- The hub on which a hydraulic boom swings up and down, welded across the boom's foot.
- A 60 pin passes through it and stays fixed in the column. The gap between the column's faces is 363, with a 1 mm shim on each side.
- At each end it holds a bronze bush, 75 outside and 70 long, and outboard of that a 4 thick dust seal of the same diameter, sunk 0.5.
- The boom's top and bottom plates are 10 thick and run onto it with their outer faces 60 from the pin's axis. The side plates, 330 over their outsides, are cut to fit round it.
- Radial load: 228 kN, shared by the bushes; slow swinging through 110°.
- Stone dust and grease. One per boom, 40 a year.

The hub must hold two bushes in line after a lot of welding. I turn it from thick S355 tube, weld it in, and bore both seats afterwards in one setting.

It is 360 long, which leaves 0.5 of play at each end beyond the shims. At 130 outside, the top and bottom plates meet solid metal 60 off the axis, and 27.5 of wall remains round each seat.

Each seat is 75 and 74.5 deep: 70 for the bush, 4 for the seal and 0.5 of sink. It ends in a shoulder, so the bush cannot creep inward. Between the seats the bore is 64, so the pin touches only bronze.

The load gives 228,000 / (2 × 60 × 64) = 30 MPa on the bushes, fair for slow, greased swinging.

CAD program (CadQuery, mm):

```python
"""Foot boss."""

import cadquery as cq

LEAD = 1  # lead-in chamfer
FOOT_BOSS_D = 130
FOOT_BOSS_HALF = 180
PIN, SEAT, BUSH = 60, 75, 70  # pin, bush seat, bush length
DUST_SEAL_W = 4
DUST_SEAL_SINK = 0.5
BOSS_RELIEF = 4
BUSH_SINK = DUST_SEAL_W + DUST_SEAL_SINK

# Corners (radius, z) of the boss: each seat takes a bush against a shoulder, and a dust seal.
out, seat, clear, deep = FOOT_BOSS_D / 2, SEAT / 2, PIN / 2 + BOSS_RELIEF / 2, BUSH + BUSH_SINK
high = FOOT_BOSS_HALF
top = [
    (out, high - LEAD),
    (out - LEAD, high),
    (seat + LEAD / 2, high),
    (seat, high - LEAD / 2),
    (seat, high - deep),
    (clear, high - deep),
]
bottom = [(r, -z) for r, z in reversed(top)]

result = (
    cq.Workplane("XZ")
    .polyline(top + bottom)
    .close()
    .revolve(360, (0, 0, 0), (0, 1, 0))
)
```
